Two batteries, 7.6 kg together, sit in a tray in a combat robot and are held down by a bar across their tops. At each end of the bar an M6 bolt runs down through the tray into the frame. A part is wanted round each bolt, between tray and bar, so that the bolt can be fully tightened without crushing the batteries.

Heights are from the tray's floor:

- battery tops: 98 mm
- foam pad under the bar: 6 mm thick when free; it should be squeezed by about a third
- bolt tension: up to 9 kN
- the robot is rammed and dropped, so the bolts must stay tight

Two are needed a year. They are fitted by hand through the roof, so they should drop easily over the bolt's line.

The length does the work here. With the pad squeezed by 2 mm, the bar's underside sits at 98 + 6 − 2 = 102 mm, so the spacer is 102 mm long. The bolt then clamps solid metal and stays tight, while the foam alone presses on the batteries.

Round S355 tube, 12 mm outside with a 2 mm wall, is enough. Its section is 63 mm², so 9 kN gives 143 MPa, well under the yield of 355. The 8 mm bore leaves 1 mm all round the M6 bolt, which makes it easy to line up from above.

The tube is sawn square at both ends and deburred inside and out, since a burr left under the bar or on the tray would flatten in use and slacken the bolt. It needs no other work. Both spacers should be cut to the same stop, because a difference in length would tilt the bar.

CAD program (CadQuery, mm):

```python
"""Battery spacer."""

import cadquery as cq

TUBE = 25
ALU_SHEET = 2
BASE_Z = 72  # from the ground under the robot to the underside of the frame's tubes
DECK_Z = BASE_Z + TUBE
BATTERY_H = 95
PAD_T = 3
BATTERY_Z = DECK_Z + ALU_SHEET + PAD_T
FOAM_T = 6
FOAM_SQUEEZE = 2
BATTERY_BAR_Z = BATTERY_Z + BATTERY_H + FOAM_T - FOAM_SQUEEZE
SPACER_D, SPACER_WALL, SPACER_LENGTH = 12, 2, BATTERY_BAR_Z - DECK_Z - ALU_SHEET
d = SPACER_D
bore_d = SPACER_D - 2 * SPACER_WALL
length = SPACER_LENGTH

spacer = cq.Workplane("XY").circle(d / 2).circle(bore_d / 2).extrude(length)

result = spacer
```
